This rod pushes a globe valve's disc shut and pulls it open, sliding 84 mm without turning; 400 a year. Heights start at the floor of the disc's pocket, valve shut. Pocket and disc nut guide it in 40.4 mm bores up to 70.5 mm; between them a two-part lifting ring, 31 mm inside, lies from 14.5 to 24.5 mm. A bush of 40.2 mm bore begins at 199.4 mm with a 50 mm, 45° mouth, which must stop and seal the rod at full lift. Packing for a 40 mm rod fills 258 to 318 mm. On top, a coupling lifts the rod by a lip from 378 to 386 mm, with a slot of 30.4 x 24.2 mm, under a 39.5 mm cavity. A bearing button, 23.7 mm across and 6 mm thick, must end at 396 mm. Thrust is 100 kN, pull 87 kN, and the button's drag 38 N m. The fluid is water, oil or steam.

The rod is stainless steel 420, turned from quenched and tempered bar and ground where bush and packing run. It is 40 mm thick and 394 mm long.

The tip is crowned to a 500 mm radius, so the disc can rock on it. A groove 30 mm in diameter, from 14 to 26 mm, takes the lifting ring with play. A 52 mm collar has a 45° cone on top, placed to meet the bush's mouth after exactly 84 mm.

At the upper end a 30 mm waist with flats 24 mm apart fits the coupling's slot and keeps the rod from turning. This is the weakest section: 100 kN over 633 mm² is 158 MPa. The head above it is 38 mm, thinner than the rod, so it passes up through the packing without tearing it. A seat 24 mm wide and 4 mm deep holds the button, 2 mm proud.

CAD program (CadQuery, mm):

```python
"""Stem. The disc settles on its crowned tip; two flats on its waist key it to the coupling."""

import cadquery as cq

NECK_TOP = 252
DECK_TOP = 14
SEAT_H = 12
SEAT_SINK = 9
RECESS_H = 6
GASKET_FREE = 3
GASKET_SQUEEZE = 0.2
GASKET_T = GASKET_FREE * (1 - GASKET_SQUEEZE)
BUSH_PROUD = 8
BACKSEAT_R = 25
PITCH = 7
TURNS = 12
STROKE = TURNS * PITCH
STEM_D = 40
HEAD_H = 8
WAIST_H = 12
STEM_HEAD_D, STEM_WAIST_D, STEM_FLATS = 38, 30, 24  # the stem's end in the coupling
BUTTON_SEAT = 24
BUTTON_SINK = 4
BUTTON_PROUD = 2
CROWN_R = 500  # of the button and of the stem's tip
COLLAR_D, COLLAR_H = 52, 8
TIP_H, TIP_EDGE, GROOVE_D, GROOVE_H = 14, 2, 30, 12
POCKET_Z = 24
COUPLING_Z = 436
SEAT_Z = DECK_TOP - SEAT_SINK
DISC_Z = SEAT_Z + SEAT_H
STEM_Z = DISC_Z + POCKET_Z
SPINDLE_Z = COUPLING_Z + BUTTON_PROUD // 2
BONNET_Z = NECK_TOP - RECESS_H + GASKET_T
STEM_L = SPINDLE_Z - BUTTON_PROUD - STEM_Z
STEM_WAIST_Z = STEM_L - HEAD_H - WAIST_H
COLLAR_TOP = BONNET_Z - BUSH_PROUD - STROKE - STEM_Z - (COLLAR_D / 2 - BACKSEAT_R)
COLLAR_CONE = (COLLAR_D - STEM_D) / 2


def grooved(section, crowned=False):
    """A turned piece: its outside upward, its inside downward, and grooves (mouth r, bottom r, from z, to z); its lower end may be crowned."""
    part = (
        cq.Workplane("XZ")
        .polyline(section["outside"] + section["inside"])
        .close()
        .revolve(360, (0, 0, 0), (0, 1, 0))
    )
    for mouth, bottom, low, high in section.get("grooves", []):
        ring = cq.Workplane("XY", origin=(0, 0, low)).circle(mouth).circle(bottom).extrude(high - low)
        part = part.cut(ring)
    if crowned:
        part = part.intersect(cq.Workplane("XY", origin=(0, 0, CROWN_R)).sphere(CROWN_R))
    return part


def stem_section():
    r, collar, head = STEM_D / 2, COLLAR_D / 2, STEM_HEAD_D / 2
    return {"outside": [(r - TIP_EDGE, 0), (r, TIP_EDGE), (r, COLLAR_TOP - COLLAR_H - COLLAR_CONE), (collar, COLLAR_TOP - COLLAR_H), (collar, COLLAR_TOP),
                        (r, COLLAR_TOP + COLLAR_CONE), (r, STEM_WAIST_Z - 4), (head, STEM_WAIST_Z), (head, STEM_L - 1), (head - 1, STEM_L)],
            "inside": [(BUTTON_SEAT / 2, STEM_L), (BUTTON_SEAT / 2, STEM_L - BUTTON_SINK), (0, STEM_L - BUTTON_SINK), (0, 0)],
            "grooves": [(r, GROOVE_D / 2, TIP_H, TIP_H + GROOVE_H), (r, STEM_WAIST_D / 2, STEM_WAIST_Z, STEM_WAIST_Z + WAIST_H)]}


flats = (
    cq.Workplane("XY", origin=(0, 0, STEM_WAIST_Z))
    .pushPoints([(0, side * (STEM_FLATS + STEM_D) / 2) for side in (-1, 1)])
    .rect(STEM_D, STEM_D)
    .extrude(WAIST_H)
)
stem = grooved(stem_section(), crowned=True).cut(flats)

result = stem
```
